- Props the front of the frame that carries a mine truck's pantographs. One on each side.
- Datum: the front face of an upright 150 mm square post, on its centreline.
- Far end: the rear face of a level 150 mm square beam that runs across the truck. The point to hold is 2,070 mm forward, 600 mm outboard and 825 mm up. Both faces are upright and square to the truck's length.
- Above the post a 150 mm arm runs forward on the same centreline, its underside 600 mm up.
- A second cross beam lies 1,470 to 1,620 mm forward, its underside 750 mm up.
- Load: each side of the nose weighs about 500 kg; allow 2 g.
- Outdoors, constant shaking.
- 100 a year.

The brace is a strut 2,308 mm long that rises 825 mm. To hold 10 kN at the nose it is pushed with 10 × 2,308 / 825 = 28 kN.

For a slender strut buckling decides, so a round tube fits best. One of 76 x 5 mm in S355 buckles at about 275 kN with hinged ends, ten times the load. The reserve is welcome, since the nose shakes all day and a stiff brace keeps the pantographs steadier. The plain stress is only 25 MPa.

It runs outward as well as forward. That way it holds the beam beyond the arm, where the beam would otherwise hang free. It passes under the second cross beam with about 60 mm to spare.

Both ends are sawn at about 26°, to lie flat on the two upright faces, and are welded all round.

The part in FreeCAD (millimetres):

```python
"""Nose brace."""

import math
import FreeCAD as App
import Part
from FreeCAD import Vector

PORTAL_X = 1800
PORTAL_Y = (-3830, -2750)
PORTAL_SQ = 150
PORTAL_TOP = 7430
OUTRIGGER_HALF = 2500
PANTO_Y = -6050


def sawn(d, wall, length, mitres):
    """A length of tube along z."""
    spare = 2 * d
    base = Vector(0, 0, -spare)
    height = length + 2 * spare
    tube = Part.makeCylinder(d / 2, height, base).cut(Part.makeCylinder(d / 2 - wall, height, base))
    low, high = [math.tan(math.radians(m)) for m in mitres]
    side = Part.makePolygon([
        Vector(-d, -d, -d * low),
        Vector(d, -d, d * low),
        Vector(d, -d, length + d * high),
        Vector(-d, -d, length - d * high),
        Vector(-d, -d, -d * low),
    ])
    return tube.common(Part.Face(side).extrude(Vector(0, 2 * d, 0)))


AFT = Vector(0, 1, 0)


def spar(a, b, face_a, face_b):
    """A brace from a to b whose ends are mitred to faces with these normals."""
    length = (b - a).Length
    way = (b - a).normalize()
    across = (face_a - way * way.dot(face_a)).normalize()
    mitres = [math.degrees(math.atan(-across.dot(n) / way.dot(n))) for n in (face_a, face_b)]
    return length, mitres


HALF_SQ = PORTAL_SQ / 2
length, mitres = spar(
    Vector(PORTAL_X, PORTAL_Y[0] - HALF_SQ, 6980),
    Vector(OUTRIGGER_HALF - 100, PANTO_Y + HALF_SQ, PORTAL_TOP + 2.5 * PORTAL_SQ),
    AFT,
    AFT,
)

result = sawn(76, 5, length, mitres)
Part.show(result)
```
